- Rear end fitting of an equipment rail under an aircraft's wing. It closes two aluminium tubes and ties them together.
- Datum: x aft from the tubes' rear ends, which are flush; z from the upper tube's top face; y from their common centre plane.
- Upper tube: 40 wide, 56 high, z 0 to -56.
- Lower tube: 40 wide, 46 high, z -67 to -113.
- The wing's underside is about 20 mm above the upper tube. A saddle between the two ends at x -38, and the fitting must stay behind it. Nothing limits the fitting behind or below.
- The fitting is pushed on from behind and must stay on for good.
- Load: air at 45 m/s and ground handling. Equipment loads on the rail are not yet settled.
- Rain, sun, knocks from people who bend or reach under the wing, which is only 0.8 m above the ground.
- Two per aircraft, 60 a year.

People at work under the wing will knock against this end, so it is a rounded cap rather than two cut tube ends. It is printed in PA12 powder, since 60 a year in this shape would not repay a mould, and it is painted red so that it is seen.

Two sockets grip the tubes over 36 mm with 0.3 mm a side for glue, which is an epoxy paste that fills such a gap. A closer fit of 0.1 mm a side would be too little: a print of this size scatters by about 0.3 mm, and the tubes vary as well, so some fittings would not go on. The 0.6 mm across takes up the print's scatter and leaves 0.3 mm for the tubes'. The fitting is 54 mm wide, which leaves 6.7 mm of nylon beside each tube. Its top stands 15 mm above the upper tube and stays clear of the wing.

Behind the tubes the body is hollow with walls of about 2 mm. Two openings join that hollow to the sockets: loose powder leaves through them, and the tubes cover them afterwards, so no hole shows outside. Side edges are rounded to 6 mm. The bond has to be tested once the rail's load is known.

The part in build123d (millimetres):

```python
"""Rail tail. X and Z are the aircraft's: the tubes' rear ends are at X 2310, and the upper tube's top face is at Z 775. Y is from the tubes' centre plane."""

from build123d import *

GLUE = 0.3  # a side, for the scatter of print and tubes; epoxy paste fills it
CUT = Mode.SUBTRACT
Y = Vector(0, 1, 0)


def both(*values):
    return [sign * value for value in values for sign in (-1, 1)]


def block(xs, ys, zs, mode=Mode.ADD):
    """A box between two values on each axis."""
    with Locations((sum(xs) / 2, sum(ys) / 2, sum(zs) / 2)):
        return Box(abs(xs[1] - xs[0]), abs(ys[1] - ys[0]), abs(zs[1] - zs[0]), mode=mode)


def rounded(points, radius):
    """A flat face through the points, with its corners rounded."""
    face = Face(Wire.make_polygon([Vector(*point) for point in points]))
    return face.fillet_2d(radius, face.vertices())


RIB_AT = Rot(90, 0, 0)
PYLON_W = 40
PYLON_H = 56
PYLON_TOP = 775
PYLON_LOW = PYLON_TOP - PYLON_H
PYLON_XS, RAIL_X, RAIL_Z = [(1720, 2310), (1950, 2300)], (1620, 2310), (662, 708)
FITTING_HALF = 27


def box_socket(xs, zs):
    block(xs, both(PYLON_W / 2 + GLUE), (zs[0] - GLUE, zs[1] + GLUE), CUT)


def fitting(points, half=FITTING_HALF, corner=9, edge=6):
    """A side outline (x, z) given width, with all edges rounded."""
    solid = Solid.extrude(Pos(0, -half) * RIB_AT * rounded(points, corner), Y * (2 * half))
    return solid.fillet(edge, [e for e in solid.edges() if abs(abs(e.center().Y) - half) < 1e-6])


with BuildPart() as part:
    add(fitting([(2274, 790), (2380, 790), (2386, 728), (2350, 716), (2350, 698), (2405, 690), (2385, 634), (2274, 644)]))
    box_socket((2260, PYLON_XS[0][1]), (PYLON_LOW, PYLON_TOP))
    box_socket((2260, RAIL_X[1]), RAIL_Z)
    add(fitting([(2312, 788), (2378, 788), (2384, 729), (2348, 717), (2348, 696), (2402, 688), (2383, 637), (2312, 643)], FITTING_HALF - 2, 7, 4), mode=CUT)
    for zs in ((724, 770), (668, 702)):
        block((2300, 2320), both(16), zs, CUT)

result = part.part
```
